- Long edge member of a foam cutter's moving table, which measures 2100 x 2000 over its frame. This member lies along the 2000 side, directly above a guide rail.
- Datum: middle of the length; heights from the frame's top.
- Ends: it meets the two end members, 60 square, at the corners. The corners are open to hands and foam, so they must be smooth and closed.
- Inside: five cross joists, 40 square, at 440 pitch, with their tops 18 down.
- Below, at height -60: pads for three carriages at -818, 0 and 818. Each takes four M6 cap screws on a 35 square, which are fitted and tightened from above after the table is in place.
- A 4 mm mat covers the top.
- Load: half of table and block, 2.3 kN spread along it.
- 80 a year.

The end members are 60 mm square, so the side takes the same section, 60 x 60 x 3 mm in S235. Both ends are sawn at 45 degrees. The mitres close the tubes at the corners, and the seams can be dressed smooth.

The carriage screws sit under the tube and must be reached from above. Twelve 12 mm holes therefore go through both walls. An M6 head, 10 mm across, drops through them onto the pad, and the key follows. The mat hides the holes afterwards.

Holes at the supports weaken the tube where bending is greatest, so I check there. The load is 1.15 N/mm and the span 818 mm, which gives 96 N m. With two holes across each wall the section modulus is about 7900 mm³, so the stress is 12 MPa.

A 5 mm vent is drilled in the inner side, clear of the joists, as in the end members. The access holes vent this tube too, so it could do without. All holes are drilled in a jig.

CAD program (CadQuery, mm):

```python
"""Table side. A key reaches the carriages' screws through it, from under the mat.

Its z runs along the length and its y up; the origin is the tube's middle, 30 below the frame's top.
"""

import cadquery as cq


def row(pitch, count, middle=0):
    return [middle + pitch * (k - (count - 1) / 2) for k in range(count)]


def grid(across, up, x=0, y=0):
    return [(u, v) for u in row(across, 2, x) for v in row(up, 2, y)]


VENT = 5  # as in the end members; here the access holes vent the tube too
TABLE_BLOCK_HOLES = (35, 35)
TABLE_L = 2000
EDGE = (60, 60, 3)
PAD = (60, 84, 12)
WIPER = (60, 36, 10)
PAD_SETBACK = 130
PAD_ACCESS = 12
PADS_Y = row(TABLE_L / 2 - WIPER[2] - PAD_SETBACK - PAD[1] / 2, 3)


def tube_radius(wall):
    return wall + 2


def tube(w, h, wall, length):
    """A hollow section along z, about its middle."""
    outer = cq.Workplane("XY").box(w, h, length).edges("|Z").fillet(tube_radius(wall))
    inner = (
        cq.Workplane("XY")
        .box(w - 2 * wall, h - 2 * wall, length)
        .edges("|Z")
        .fillet(tube_radius(wall) - wall)
    )
    return outer.cut(inner)


def table_edge(length):
    """Mitred at both ends, where the seam is dressed smooth after welding; +x is the outside."""
    w, h, wall = EDGE
    mitred = (
        cq.Workplane("XZ")
        .polyline([
            (-w / 2, -length / 2 + w),
            (w / 2, -length / 2),
            (w / 2, length / 2),
            (-w / 2, length / 2 - w),
        ])
        .close()
        .extrude(h, both=True)
    )
    vent = cq.Workplane("YZ", origin=(-w / 2, 0, 100)).circle(VENT / 2).extrude(wall)
    return tube(w, h, wall, length).intersect(mitred).cut(vent)


access = (
    cq.Workplane("XZ")
    .pushPoints([(u, z + v) for z in PADS_Y for u, v in grid(*TABLE_BLOCK_HOLES)])
    .circle(PAD_ACCESS / 2)
    .extrude(EDGE[1] / 2, both=True)
)

result = table_edge(TABLE_L).cut(access)
```
